Each of a robot's three wrist joints ends in a lid that protects its circuit board and comes off for service. The housing is 82 mm across; from the point where the joint's axis z meets its side port's axis x, the rim's plane crosses z = 33 and rises 14° toward the port, with a 2 mm gasket on it. Three posts with M3 threads end at z = 51.9, 33 mm from the axis, at 60°, 180° and 300°. Their screws have heads 3 mm high on 0.8 mm sealing washers. Wires over the board rise to z = 55 near the middle. People work beside the arm, so nothing should catch or cut, and the lid must take knocks and stay below z = 65. 4,500 are made a year.

Knocks rule out a thin plastic shell, and 4,500 a year pay for a die, so this is a pressure die casting in A380, painted, with no machining.

The wall is 2.2 mm and the top lies at z = 58, which puts its underside at 55.8, just over the wires. The sides have 2° of draft and the top edge a 2.5 mm radius. Toward the side port the top slopes down by 20° from x = 24.

At each post a notch 8 mm wide, open to the side, drops to a seat at z = 54.1. Head and washer take 3.8 mm, so they end 0.1 mm below the top and catch nothing. The screw holes are cast with a taper, wide enough for M3 without drilling.

The lower edge follows the slanted rim. A bead there stands about 1.3 mm outside the housing, stiffens the edge and shelters the gasket.

Left sharp, the bead's lower outer edge, as keen as 72° opposite the port, and the rims of the three notches could cut a hand or catch a sleeve, so they all have a radius of 0.5 mm. One of 0.3 mm round each notch's floor lets the rim's radius run on without a corner, and leaves 6.8 mm flat for the washer. The die parts just above the bead's radius, and the castings are tumbled after trimming, before they are painted, to take off the flash.

The model, in build123d:

```python
"""Wrist cap."""

from functools import cache
from math import cos, radians, sin, tan
from build123d import *

WRIST_2_OFFSET = 102.5
CLEAR = {2: 2.4, 2.5: 2.9, 3: 3.4, 4: 4.5, 5: 5.5, 6: 6.6, 8: 9, 10: 11}
DIE_CAST = "aluminium A380"
RIM_SLANT = 14
CAP_DRAFT = 2
GASKET_GAP = 2
RUN_GAP = 0.5
TIE_Z = 1.5


class SmallKit:
    """Shaft end, brake, encoders, wire tube and board of the wrist modules; heights are above the rear plate"""
    name = "Small"
    shaft_d, shaft_bore, shaft_end, cam_bore, seal_d, seal_w = 15, 10, 10.7, 13, 21, 3
    tube_d, tube_wall, tube_seal_d, steady, steady_d, steady_w = 9, 0.7, 13, "679", 14, 3
    hub_d, hub_t, sleeve_d, sleeve_l, hub_pcd, hub_m, hub_screw_l, hub_sunk = 26, 2, 12, 7, 19, 2.5, 6, 4.5
    encoder_d, encoder_w, reader_l, reader_w, reader_angle, bridge_w = 23, 2.2, 5, 10, 180, 18
    foot_r, foot_t, small_m, small_l = 27, 2.5, 2, 6  # of read head and bridge
    star_d, star_root, star_t, star_bore, disc_d, disc_t, disc_flat, nut_flats, nut_t, tab_w = 30, 25.4, 1.5, 14, 24, 0.8, 6.2, 17, 2, 3
    solenoid, solenoid_pitch, stroke, pin_d, stem_d, stem_l = (15, 8, 10), 8, 2.5, 4, 2.5, 3
    pin_spring = (0.5, 1)  # N with the pin fallen and drawn back; 0.3 throws it in between two teeth at full speed
    hot_pull = (0.8, 2)  # N of the hot coil: pulling the fallen pin, and holding it back
    guide_l, bracket_w, bracket_pitch, bracket_m, bracket_l = 5, 16, 10, 2.5, 16
    board_d, board_flat, board_back, board_hole = 68, 31.5, 25.5, 14
    standoff_angles, standoff_r, standoff_l, stud_l = (35, 157, 214, 325), 23, 17, 4
    leads_r, leads_slot, phase_wire, phase_pitch, power_wire = 21, (9, 5), 1.4, 1.7, 1.7
    # The onward wires: their tie (x, y, the way they run, the span of its slots), and the corners of their slack loop from there to the axis (x, y, height over the board)
    tie, loop = (14, 19, 270, 5.2), ((14, 25.5, TIE_Z), (-2, 29, 6), (0, 0, 8))
    # The mouths of the board's sockets: x, y, height over the board, pitch, and the way they face
    power_in, power_on, power_fused = (28, -3.9, 3.5, 3.5, 0), (10.8, -6, 3.5, 3.5, 90), (16.5, 4.5, 3, 2.54, 90)
    can_in, can_on = (28, 3.9, 2.2, 1.25, 0), (-8, 8.5, 2.2, 1.25, 0)
    motor_plug, brake_plug, encoder_plug = (-14.5, 19.5, 2.5, 3, 180), (-9, -28.5, 3, 2, 270), (-22, 0, 1.5, 1, 180)
    sensor_plug, sensor_riser = (-9.5, 29.3, 1.5, 1, 180), -22


class LargeKit:
    """The same for the shoulder and elbow modules"""
    name = "Large"
    shaft_d, shaft_bore, shaft_end, cam_bore, seal_d, seal_w = 25, 17, 14.6, 22, 32, 4
    tube_d, tube_wall, tube_seal_d, steady, steady_d, steady_w = 15, 1, 21, "6702", 21, 4
    hub_d, hub_t, sleeve_d, sleeve_l, hub_pcd, hub_m, hub_screw_l, hub_sunk = 36, 3, 19, 9, 28, 3, 8, 6.5
    encoder_d, encoder_w, reader_l, reader_w, reader_angle, bridge_w = 32, 3, 8, 14, 190, 28
    foot_r, foot_t, small_m, small_l = 40, 3.5, 3, 8
    star_d, star_root, star_t, star_bore, disc_d, disc_t, disc_flat, nut_flats, nut_t, tab_w = 45, 39, 2, 22, 36, 1, 10, 26, 2.5, 4
    solenoid, solenoid_pitch, stroke, pin_d, stem_d, stem_l = (20, 11, 12), 10, 3, 5, 3, 4
    pin_spring = (1, 2)  # 0.7 is needed at the elbow's full speed
    hot_pull = (1.5, 3.5)
    guide_l, bracket_w, bracket_pitch, bracket_m, bracket_l = 9, 22, 14, 4, 20
    board_d, board_flat, board_back, board_hole = 100, 47, 45.5, 20
    standoff_angles, standoff_r, standoff_l, stud_l = (53, 172, 209, 298), 40, 23, 6
    leads_r, leads_slot, phase_wire, phase_pitch, power_wire = 38.7, (15, 5), 2.6, 3.4, 3.4
    tie, loop = (-27.5, -28.5, 0, 8.6), ((-42, -28.5, TIE_Z), (-42, 10, 16.5), (0, 0, 16.5))
    power_in, power_on, power_fused = (32, -16, 4, 7.2, 0), (-12, -28.5, 7.5, 7.5, 180), (-18.5, -18, 3.5, 3.5, 270)
    can_in, can_on = (43, 8, 2.2, 1.25, 0), (-20.2, -36, 2.2, 1.25, 90)
    motor_plug, brake_plug, encoder_plug = (-30, 21, 4, 6, 180), (-13, -46, 3, 2, 270), (-39, -5, 1.5, 1, 180)
    sensor_plug, sensor_riser = (-18, 41, 1.5, 1, 180), -31.5


class Wrist:
    """J5. A module's origin is where its axis (z, toward the cap) meets that of its side port (x)."""
    name, shell, kit, alloy = "Wrist", "Wrist", SmallKit, DIE_CAST
    harness, onward_wire, lift = "Wrist", SmallKit.power_wire, 0  # the wires through its shaft; how far its board is raised
    barrel_d, neck_d, wall, blend_r = 82, 80, 3.2, 2.5
    port_x, top_z, rim_z, band_w = 46.5, 58, 33, 8
    out = WRIST_2_OFFSET - port_x  # down to the face of the next port
    crease, swoop = 1, 14
    cap_wall, cap_edge, bead, bead_h, ribbed = 2.2, 2.5, 1.3, 3.5, False
    post_angles, post_r, post_m, post_l, recess_d = (60, 180, 300), 33, 3, 25, 8
    flange_d, flange_t, sunk, proud, locating_z = 75, 5, 4.5, 2, 2.2
    coupling_pcd, coupling_m, coupling_l, keyhole_d = 65, 3, 10, 7
    rib, hub_ring_r, mid_ring_r, pocket_r = 3, 15, 27, 1.4
    ledge_bore, ledge_t, mount_pcd, mount_m, mount_l, mount_n = 61, 6, 66, 3, 16, 8
    foot_d, foot_h, ledge_dowel_l, roller_d, collar_bore = 71.5, 10, 12, 3.5, 48
    bearing_t, inner_d, inner_h, pilot_d, flange_pcd, flange_m, flange_l = 7, 50, 10, 26, 36, 4, 12
    gear, spline_d, spline_w, cup_l, spline_pcd, spline_m, spline_l, spline_n = 17, 60, 6.5, 21.4, 54, 3, 12, 16
    boss_d, boss_t, boss_pilot, boss_pcd, boss_m, boss_l, boss_n, dowel_d = 27, 4, 12, 19, 5, 10, 6, 3
    spring, spring_n, spring_set = (23.7, 14.3, 0.4, 0.9), 1, 0.35  # 80 N: the star slips at 0.55 N m, 55 at the joint
    case_d, web_recess, web_t, case_l, cord = 65, 2.5, 9.5, 35, 1
    stator_d, stack, winding, gap_d, rotor_bore, stator_rim = 50, 14, 4, 35, 26, 1.6
    ball, ball_d, ball_w, ball_grip, wave_gap = "6802", 24, 5, 0.01, 1
    wave_turns, wave_t, wave_free, wave_load = 3, 0.25, 1.9, 115
    plate_d, plate_t, plate_pcd, plate_m, plate_l, plate_n = 73, 4.5, 57.5, 3, 10, 4


CAP_RIB_PITCH, CAP_RIB_DEPTH, CAP_GROOVE_W, CAP_GROOVES, CAP_FIELD = 5.5, 0.8, 2.5, 21, (28, 66)  # the ribs spare a smooth field in the middle
CAP_FACET_X, CAP_FACET_SLOPE = 24, 20  # a wrist cap's top slopes down toward the side port
EDGE_ROUND, SEAT_ROUND = 0.5, 0.3  # on the edges that a hand meets, and round the floors of the screws' notches
HEAT_SPOT = (8, 26)
HEAT_BLOCK = (20, 30)
HEAT_RIM = 1.5


def z_nose(m): return m.sunk + m.band_w


def z_bearing(m): return z_nose(m) - m.proud


def z_inner(m): return z_bearing(m) - 0.5


def z_cup(m): return z_inner(m) + m.inner_h


def z_spline(m): return z_cup(m) + m.cup_l


def z_web(m): return z_spline(m) + m.spline_w


def z_plate(m): return z_web(m) + m.case_l


def z_deck(m): return z_plate(m) + m.plate_t


def z_origin(m): return m.sunk + m.out


UP = (Align.CENTER, Align.CENTER, Align.MIN)


def polar(r, angle):
    return r * cos(radians(angle)), r * sin(radians(angle))


def rim_plane(m):
    return Plane((0, 0, m.rim_z), x_dir=Vector(1, 0, 0).rotate(Axis.Y, -RIM_SLANT), z_dir=Vector(0, 0, 1).rotate(Axis.Y, -RIM_SLANT))


def post_top(m): return z_deck(m) + m.post_l - z_origin(m)


def cap_bottom(m): return m.rim_z - m.barrel_d / 2 * tan(radians(RIM_SLANT)) - 3


def cap_radius(m, z): return m.barrel_d / 2 - (z - cap_bottom(m)) * tan(radians(CAP_DRAFT))


def screw_scallops(m, z, width):
    """A round-ended notch at each cap screw, open toward the edge."""
    with BuildSketch(Plane.XY.offset(z)) as scallops:
        with PolarLocations(m.post_r + 10, len(m.post_angles), m.post_angles[0]):
            SlotCenterToCenter(20, width)
    return scallops.sketch


def edges_near(body, spots):
    """The edge nearest to each spot; a fillet runs on from it along all that follows smoothly."""
    return [body.edges().sort_by_distance(Vertex(*spot))[0] for spot in spots]


def cap_crown(m, wall, edge):
    """The drafted body of a cap with its rounded top edge, so far inside the skin."""
    low, high = cap_bottom(m) - bool(wall), m.top_z - wall
    with BuildPart() as crown:
        with Locations((0, 0, low)):
            Cone(cap_radius(m, low) - wall, cap_radius(m, high) - wall, high - low, align=UP)
        if m.kit is SmallKit:
            split(bisect_by=Plane((CAP_FACET_X, 0, m.top_z), z_dir=Vector(0, 0, 1).rotate(Axis.Y, CAP_FACET_SLOPE)).offset(-wall), keep=Keep.BOTTOM)
        fillet([e for e in crown.edges().filter_by(GeomType.LINE, reverse=True) if e.center().Z > low + 1], edge)
    return crown.part


@cache
def cap_skin(m):
    """The outside of a cap, before it is cut off at the rim."""
    seam = rim_plane(m).offset(GASKET_GAP)
    with BuildPart() as bead:
        for z, r in ((-2, m.barrel_d / 2 + m.bead + 0.2), (m.bead_h - m.bead, m.barrel_d / 2 + m.bead - 0.1), (m.bead_h + 1.5, m.barrel_d / 2 - 2.5)):
            with BuildSketch(Plane(seam.origin + Vector(0, 0, z) - Vector(seam.origin.X, 0, 0), seam.x_dir, seam.z_dir)):
                Ellipse(r / cos(radians(RIM_SLANT)), r)
        loft(ruled=True)
    with BuildPart() as skin:
        add(cap_crown(m, 0, m.cap_edge))
        add(bead.part)
        extrude(screw_scallops(m, m.top_z, m.recess_d), amount=post_top(m) + m.cap_wall - m.top_z, taper=5, mode=Mode.SUBTRACT)
        for z, size in ((post_top(m) + m.cap_wall, SEAT_ROUND), (m.top_z, EDGE_ROUND)):  # the floors first, so that each rim is one smooth loop
            fillet(edges_near(skin, [(*polar(m.post_r - m.recess_d / 2, a), z) for a in m.post_angles]), size)
        if m.ribbed:
            with BuildSketch(Plane.XY.offset(m.top_z)):
                with GridLocations(CAP_RIB_PITCH, 0, CAP_GROOVES, 1):
                    Rectangle(CAP_GROOVE_W, m.barrel_d)
                Rectangle(*CAP_FIELD, mode=Mode.SUBTRACT)
            extrude(amount=-CAP_RIB_DEPTH, taper=30, mode=Mode.SUBTRACT)
        with Locations([(*polar(m.post_r, a), post_top(m) - 0.5) for a in m.post_angles]):
            Cone(CLEAR[m.post_m] / 2 - 0.05, CLEAR[m.post_m] / 2 + 0.25, m.cap_wall + 1, align=UP, mode=Mode.SUBTRACT)
    return skin.part


@cache
def cap_room(m):
    high = m.top_z - m.cap_wall
    with BuildPart() as room:
        add(cap_crown(m, m.cap_wall, 1.5))
        extrude(screw_scallops(m, high, m.recess_d + 2 * m.cap_wall - 0.5), amount=post_top(m) - high, taper=5, mode=Mode.SUBTRACT)
        if m.kit is LargeKit:  # a low rim places the heat block
            for grow, taper, mode in ((4 * HEAT_RIM, 10, Mode.SUBTRACT), (RUN_GAP, -10, Mode.ADD)):
                with BuildSketch(Plane.XY.offset(high)):
                    with Locations(HEAT_SPOT):
                        Rectangle(HEAT_BLOCK[0] + grow, HEAT_BLOCK[1] + grow)
                extrude(amount=-HEAT_RIM, taper=taper, mode=mode)
    return room.part


m = Wrist

with BuildPart() as part:
    add(cap_skin(m))
    add(cap_room(m), mode=Mode.SUBTRACT)
    split(bisect_by=rim_plane(m).offset(GASKET_GAP), keep=Keep.TOP)
    fillet(edges_near(part, [(-m.barrel_d, 0, 0)]), EDGE_ROUND)  # the bead's lower outer edge; the die parts just above it

result = part.part
```
